Twelve tools with HSK-F63 holders hang round a router's disc magazine, on a circle of 165 mm radius, and each needs a holder that lets go by itself. The holder has a 60° V-groove in its 63 mm collar, 55 mm across at its flat bottom, where it is a slot 3.75 mm wide with straight sides; drawn on, the groove's flanks would meet 25.65 mm from the tool's axis, and a rib must bear on them, not enter the slot. The holder is pushed in and pulled out sideways, along the disc's radius, by an air cylinder with 260 N. The disc is 125 mm in radius and offers two M5 threads at radii of 100 and 116 mm, and two 4 mm dowels at 108 mm, 14 mm either side. A tool weighs up to 5 kg. The taper must not be scratched, and a worn part must be replaceable at any place without adjustment. That makes 1,200 a year, plus spares.

The part must spring, slide on hardened steel without marking it, and carry 49 N. Acetal does all three, so clamp and spring can be one piece, milled from 8 mm sheet.

A 60° rib runs round a seat of 29 mm radius and carries the holder by its groove. The throat is 56 mm wide against 58 mm in the seat, so each finger should spring aside by 1 mm. As drawn it doesn't: with 0.2 mm of play the rib's edge is 2 x (29 - 25.65) x tan 30° - 0.2 = 3.67 mm thick. Once the holder lifts by 0.06 mm, the edge slips into the 3.75 mm slot, whose 55 mm bottom passes the throat freely, and a jolt can throw a tool out. The seat's radius must grow to 29.5 mm, and the throat with it to 57 mm: the edge is then 4.25 mm thick and stays on the flanks, and each finger springs by at least 0.8 mm. Two 4 mm slits free the fingers back to the disc's edge; without them they would be too short to bend. With the wider seat I expect about 60 N to push a holder in, to be tested, well under the cylinder's 260 N.

The slits leave a tool's weight to the two fingers, each 10 mm wide at its root. Hung 40 mm beyond the disc, it bends them with 49 x 40 / (2 x 10 x 8² / 6) = 9 MPa; acetal yields at about 65 MPa.

The tail narrows to 36 mm, because neighbours converge toward the centre. Reamed dowel holes place a spare without adjustment.

CAD program (build123d, mm):

```python
"""Tool fork."""

import math
from functools import cache
from build123d import *

CLEAR = {3: 3.4, 4: 4.5, 5: 5.5, 6: 6.6, 8: 9, 10: 11}  # clearance holes
HSK_FLANK = 30
HSK_APEX = 25.65
FORK_R = 165
FORK_T = 8
FORK_SCREWS = (100, 116)
FORK_DOWEL = (4, 16)
FORK_DOWEL_AT = (108, 14)
FORK_SEAT = 29
FORK_SNAP = 1
FORK_PLAY = 0.2
FORK_SLIT, FORK_SLIT_Y, FORK_ROOT = 4, 19, -40  # two slits free the fingers back to their roots
UP = (0, 0, 1)
DOWN = (0, 0, -1)
BOTH = (-1, 1)
CUT = Mode.SUBTRACT
ON_Z = (Align.CENTER, Align.CENTER, Align.MIN)


def outline(points):
    """A face through (x, y) or (x, y, corner radius)."""
    marks = []
    for before, here, after in zip([points[-1], *points], points, [*points[1:], points[0]]):
        corner, radius = Vector(here[:2]), here[2] if len(here) > 2 else 0
        a, b = (Vector(before[:2]) - corner).normalized(), (Vector(after[:2]) - corner).normalized()
        half = math.radians(a.get_angle(b)) / 2
        reach = radius / math.tan(half)
        marks.append([corner + a * reach, corner + (a + b).normalized() * (radius / math.sin(half) - radius), corner + b * reach] if radius else [corner])
    edges = []
    for mark, following in zip(marks, [*marks[1:], marks[0]]):
        edges += [Edge.make_three_point_arc(*mark)] if len(mark) > 1 else []
        edges += [Edge.make_line(mark[-1], following[0])] if (mark[-1] - following[0]).length > 1e-6 else []
    return Face(Wire(edges))


def oblong(x0, x1, y0, y1, radius=0):
    return outline([(x0, y0, radius), (x1, y0, radius), (x1, y1, radius), (x0, y1, radius)])


def along_z(sketch, z0, z1, mode=Mode.ADD):
    extrude(Plane.XY.offset(z0) * sketch, z1 - z0, dir=UP, mode=mode)


def rounds(d, length, starts, way, mode=Mode.ADD):
    with Locations(*[Plane(start, z_dir=way).location for start in starts]):
        Cylinder(d / 2, length, align=ON_Z, mode=mode)


def holes(d, depth, starts, way):
    rounds(d, depth, starts, way, CUT)


def turned(profile, mode=Mode.ADD, at=Location()):
    """Revolves (radius, z) about z."""
    revolve(at * (Plane.XZ * outline(profile)), Axis.Z.located(at), mode=mode)


FLANK = math.tan(math.radians(HSK_FLANK))
FORK_DOWELS = [(FORK_DOWEL_AT[0], side * FORK_DOWEL_AT[1]) for side in BOTH]
FORK_THROAT = FORK_SEAT - FORK_SNAP
FORK_LIP, FORK_TIP, FORK_HALF = (math.sqrt(FORK_SEAT ** 2 - FORK_THROAT ** 2), FORK_THROAT), (24, 32.5), 38
RIB_HALF = (FORK_SEAT - HSK_APEX) * FLANK
RIB_FLANKS = [[(0, -depth), (depth / FLANK, 0)] for depth in [FORK_T / 2 - RIB_HALF]] + [[(0, depth - FORK_T), (depth / FLANK, -FORK_T)] for depth in [FORK_T / 2 - RIB_HALF + FORK_PLAY]]


@cache
def make_tool_fork():
    """From the tool's axis. A 60 degree rib runs in the HSK-F63 groove; the throat is narrower than the seat, but the fingers spring only once FORK_SEAT is 29.5: then about 60 N should push the holder in or out."""
    half = [(FORK_SCREWS[0] - FORK_R - 11, 18, 4), (-20, FORK_HALF, 15), (FORK_TIP[0], FORK_HALF, 2), FORK_TIP, FORK_LIP]
    with BuildPart() as fork:
        along_z(outline(half + [(p[0], -p[1], *p[2:]) for p in half[::-1]]), -FORK_T, 0)
        holes(2 * FORK_SEAT, FORK_T, [(0, 0, 0)], DOWN)
        for crest, foot in RIB_FLANKS:
            turned([(0, crest[1]), (FORK_SEAT, crest[1]), (FORK_SEAT + foot[0], foot[1]), (0, foot[1])], CUT)
            for side in BOTH:
                lip, tip = (Vector(x, side * y) for x, y in (FORK_LIP, FORK_TIP))
                way = (tip - lip).normalized()
                across = Plane(lip - way * 6, x_dir=Vector(UP).cross(way) * side, z_dir=way * side)
                extrude(across * outline([crest, foot, (-6, foot[1]), (-6, crest[1])]), (tip - lip).length + 10, dir=way, mode=CUT)
        for side in BOTH:
            along_z(Pos(0, side * FORK_SLIT_Y) * oblong(FORK_ROOT, 0, -FORK_SLIT / 2, FORK_SLIT / 2, FORK_SLIT / 2), -FORK_T, 0, CUT)
        holes(CLEAR[5], FORK_T, [(r - FORK_R, 0, 0) for r in FORK_SCREWS], DOWN)
        holes(FORK_DOWEL[0], FORK_T, [(x - FORK_R, y, 0) for x, y in FORK_DOWELS], DOWN)
    return fork.part


result = make_tool_fork()
```
